Two plain bearings carry the axle of a light ring in a toy aircraft's body; please design the bearing. The same piece serves both sides, which makes 200,000 a year.

The axle is a nickel-plated aluminium tube, 4.5 mm outside. The seat is a round pocket of 6.25 mm, 3.7 mm long, split along the axle between the body's lower and upper halves. At both ends of the pocket the opening narrows to 5.0 mm. The bearing is slid onto the tube first and then laid into the lower half.

The ring weighs 14 g and turns at 500 rpm, for five minutes at a time. When it is at rest, a child's push can load one bearing with 8.5 N. There will be no lubrication and no maintenance, and some household dust.

Dry running at a low load calls for acetal, which slides well on plated metal. The surface speed is only π × 4.5 mm × 500 / 60 = 0.12 m/s. Even the 8.5 N push gives only 8.5 / (4.5 × 2.6) = 0.7 MPa between the bore's chamfers.

The bush is a plain ring, 6.2 mm outside and 3 mm long. The bore is 4.7 mm, so the tube has 0.1 mm all round. Both ends of the bore are chamfered by 0.2 mm, which helps it onto the tube.

It needs no flange, because the 5.0 mm openings trap it between the two halves of the body. It is 0.7 mm shorter than its pocket. The injection gate sits on one end face, and its scar can stand a little proud there without jamming the bush. Being the same from both ends, it can't be fitted wrongly.

The part in build123d (millimetres):

```python
"""Axle bush."""

import math
from build123d import *

RIB_DRAFT = 0.6
BUSH_LENGTH = 3
BUSH_D = 6.2
TUBE_D = 4.5


def tan(degrees):
    return math.tan(math.radians(degrees))


def post(x, y, root, tip, d, draft=RIB_DRAFT):
    """A round post or core pin, d across at its tip."""
    height, plane = abs(tip - root), Plane((x, y, root), x_dir=(1, 0, 0), z_dir=(0, 0, tip - root))
    return Solid.make_cone(d / 2 + height * tan(draft), d / 2, height, plane) if draft else Solid.make_cylinder(d / 2, height, plane)


with BuildPart() as bush:
    add(post(0, 0, 0, BUSH_LENGTH, BUSH_D, 0))
    add(post(0, 0, 0, BUSH_LENGTH, TUBE_D + 0.2, 0), mode=Mode.SUBTRACT)
    chamfer(bush.edges().filter_by(GeomType.CIRCLE).group_by(SortBy.RADIUS)[0], 0.2)

result = bush.part
```
